The outer skin of a benchtop machine's base must slide off forward for service, with both axis beds in place, and bear a resting hand of 100 N. Taking x back, y sideways and z up from the bench under the middle of the nose, it lies on 15 mm ribs at x 130, 315 and 500 with tops at z 108.5 (3 mm lower at y 252 to 272, where the earth point's nut passes), is held by M4 in a floor plate's sides at y ±358.5 (x 63, 277, 491; z 17), and clears two beds 100 mm wide at y ±147 from x 58 back, the end blocks on them, from x 56.5 back and up to 118 mm wide with undersides at z 110, sensor mounts from x 560 out to y ±229, and uprights behind x 520 with inner faces at y ±345. A control panel leans back 14 degrees in front, its face at x 1.9 where z is 10, with controls within y ±308 and z 32 to 89; an M4 earth point belongs at (593, 262), the deck ends at x 602, and 300 are made yearly.

One piece of 1.5 mm DC01 forms deck, nose and both sides. At 300 a year it is laser-cut, folded and powder-coated, with no press tool. The earth point takes an M4 clinch nut, which is masked against the powder, as the earth needs bare metal.

Sliding off forward decides the cut-outs. Both bed slots are 101.5 mm wide and run out through the rear edge, with a wider notch at each sensor mount. The end blocks overhang the slots' sides by up to 8 mm and their front ends by 1 mm, and with the blocks' undersides level with the bare deck, two coats of powder, about 0.15 mm, make the deck bind under them as drawn. The blocks' designer is therefore asked to take 0.5 mm off underneath wherever they stand out beyond the beds, in front as well as beside them, which leaves 0.35 mm over the coated deck; the shell is not to be made before that cut is settled. Slots wide enough to pass the blocks would spare that cut, but leave at least 9 mm open into the base on both sides of each bed. The sides stop at x 519.7, in front of the uprights, and the deck goes on between them.

The nose leans 14 degrees to lie parallel to the panel. Its window is 634 mm wide, open below, and ends 20.5 mm under the brow, so the controls pass through. The brow has a 6.5 mm inside radius. Corner reliefs stay open.

The ribs carry the deck. A 100 N hand midway between two of them gives about 100 × 170 / 4 / 72 = 59 MPa if the 192 mm middle strip shares it; the nose, which overhangs the first rib, and the local dent are to be tested.

The part in CadQuery (millimetres):

```python
"""Base shell. x and y are the brief's; z = 0 is the deck's underside, 108.5 above the bench."""

import math
import cadquery as cq

BOTH = (1, -1)
CLINCH = {3: (4.2, 6.3, 1.5), 4: (5.4, 7.9, 2)}  # self-clinching nuts: hole, body, height
HEAVY = 1.5


def grid(xs, ys):
    return [(x, y) for x in xs for y in ys]


def row(middle, pitch, count):
    return [middle + (k - (count - 1) / 2) * pitch for k in range(count)]


def about(width, middle=0):
    return middle - width / 2, middle + width / 2


WIDTH, DEPTH, SKIRT, DECK = 720, 602, 10, 110
NOSE_ANGLE, NOSE_R = 14, 6.5
NOSE = (DECK - SKIRT) * math.tan(math.radians(NOSE_ANGLE))
SLOPE = math.cos(math.radians(NOSE_ANGLE))
WINDOW_W, WINDOW_DROP = 634, 20.5
SHELL_SCREWS, SHELL_SCREW_Z = row(277, 214, 3), 17
UPRIGHT_X = 520
UPRIGHT_T = 15
SPAN = WIDTH - 2 * UPRIGHT_T
SHELL_EARTH = (593, 262)
Y_APART = 294
BED_X = (58, 593)
BED_W = 100
MOUNT_X = (560, 600)
MOUNT_Y = (BED_W / 2, 82)


def patch(x, y):
    """A rectangular plate of the sheet's thickness, lying on z = 0."""
    return (
        cq.Workplane("XY")
        .center(sum(x) / 2, sum(y) / 2)
        .rect(abs(x[1] - x[0]), abs(y[1] - y[0]))
        .extrude(HEAVY)
    )


def symmetric(half):
    """A ring of corners from its half on the +y side."""
    return half + [(x, -y) for x, y in reversed(half)]


high, lean, end = DECK - SKIRT, 90 - NOSE_ANGLE, UPRIGHT_X - 0.3
setback = (NOSE_R + HEAVY) * math.tan(math.radians(lean / 2))
crease = NOSE + setback  # where the deck runs into the nose bend
behind = crease + 0.5
fold = WIDTH / 2 - 2 * HEAVY  # where the deck runs into the side bends
inner = fold - 0.5

# deck
deck = (
    cq.Workplane("XY")
    .polyline(symmetric([
        (crease, inner), (behind, inner), (behind, fold), (end, fold),
        (end, SPAN / 2 - 0.3), (DEPTH, SPAN / 2 - 0.3),
    ]))
    .close()
    .pushPoints([SHELL_EARTH])
    .circle(CLINCH[4][0] / 2)
    .extrude(HEAVY)
)
for s in BOTH:
    deck = deck.cut(patch((BED_X[0] - 0.5, DEPTH), about(BED_W + 1.5, s * Y_APART / 2)))  # open behind, so that the shell slides off
    deck = deck.cut(patch((MOUNT_X[0] - 1, DEPTH), (s * Y_APART / 2, s * (Y_APART / 2 + MOUNT_Y[1] + 1))))

# nose: the bend, then the sloping front, drawn on its outside from the lower edge up
nose_bend = (
    cq.Workplane("YZ", origin=(crease, 0, 0))
    .center(0, HEAVY / 2)
    .rect(2 * inner, HEAVY)
    .revolve(lean, (0, -NOSE_R - HEAVY / 2, 0), (-1, -NOSE_R - HEAVY / 2, 0))
)
tilt = math.sin(math.radians(NOSE_ANGLE))
slope = cq.Plane(origin=(0, 0, HEAVY - high), xDir=(tilt, 0, SLOPE), normal=(-SLOPE, 0, tilt))
length = high / SLOPE - setback
cheek = WIDTH / 2 - HEAVY - 0.2
front = (
    cq.Workplane(slope)
    .polyline(symmetric([(0, cheek), (length - 0.5, cheek), (length - 0.5, inner), (length, inner)]))
    .close()
    .extrude(-HEAVY)
)
sill, lintel = -5, high / SLOPE - WINDOW_DROP
window = (
    cq.Workplane(slope)
    .center((sill + lintel) / 2, 0)
    .placeSketch(cq.Sketch().rect(lintel - sill, WINDOW_W).vertices().fillet(1))
    .extrude(-HEAVY)
)
front = front.cut(window)

# sides
side_bend = (
    cq.Workplane("XZ", origin=(0, fold, 0))
    .center((behind + end) / 2, HEAVY / 2)
    .rect(end - behind, HEAVY)
    .revolve(90, (0, -1.5 * HEAVY, 0), (-1, -1.5 * HEAVY, 0))
)
root = -HEAVY - 0.3
side = (
    cq.Workplane("XZ", origin=(0, WIDTH / 2, 0))
    .polyline([  # the corner reliefs stay open
        (behind, -HEAVY), (behind, root), (NOSE, root), (NOSE - 1.5, HEAVY - 6),
        (0, HEAVY - high), (end, HEAVY - high), (end, -HEAVY),
    ])
    .close()
    .pushPoints(grid(SHELL_SCREWS, [HEAVY - DECK + SHELL_SCREW_Z]))
    .circle(5 / 2)
    .extrude(HEAVY)
    .union(side_bend)
)

result = deck.union(nose_bend).union(front).union(side).union(side.mirror("XZ"))
```
